A sheet-metal trough for a cable chain lies on the concrete beside our robot track. It needs cross supports that hold its underside 20 mm above the floor and keep it in place. The trough is 190 wide. Measured from its centre line, the track's floor plates begin 100 mm away on one side; the other side is free. At two of the five supports something is also screwed down through the trough's floor with M6 screws, 45 to either side of the centre line: the chain's fixed end at one, a cable connector at the other. The chain pulls along the track with 100 N at most. Coolant may stand on the floor. All five should be the same piece, 500 a year.

The height is given, so 20 mm flat bar does the job with nothing but a saw cut and three holes. It is S235 because the trough is welded to it.

The floor plates leave only 5 mm beside the trough on the track's side, so the bar ends flush there and runs 50 past the trough on the free side. A single hole of 11 for an M10 floor anchor sits in the middle of that tail, 25 from the trough's edge, where a socket still reaches the nut. One anchor a sleeper is plenty for a 100 N pull shared by five.

Two M6 threads go right through, 45 to either side of the centre line. Only two sleepers use them, but drilling all five alike keeps one piece in the store. The bar is 60 wide, and it is painted together with the trough.

CAD program (CadQuery, mm):

```python
"""Trough sleeper."""

import cadquery as cq

PLATE_T = 20
TROUGH_W = 190
SLEEPER_W = 60
SLEEPER_L = 240
CLEARANCE = {4: 4.5, 5: 5.5, 6: 6.6, 8: 9, 10: 11, 12: 13.5, 16: 17.5, 20: 22, 24: 25}

CHAIN_SCREWS = [(60, -45), (60, 45)]

sleeper = (
    cq.Workplane("XY")
    .box(SLEEPER_W, SLEEPER_L, PLATE_T, centered=(True, False, False))
    .translate((0, -TROUGH_W / 2, 0))
    .faces(">Z")
    .workplane(origin=(0, 0, PLATE_T))
    .pushPoints([(0, y) for _, y in CHAIN_SCREWS])
    .hole(6)
    .faces(">Z")
    .workplane(origin=(0, 0, PLATE_T))
    .pushPoints([(0, TROUGH_W / 2 + 25)])
    .hole(CLEARANCE[10])
)

result = sleeper
```
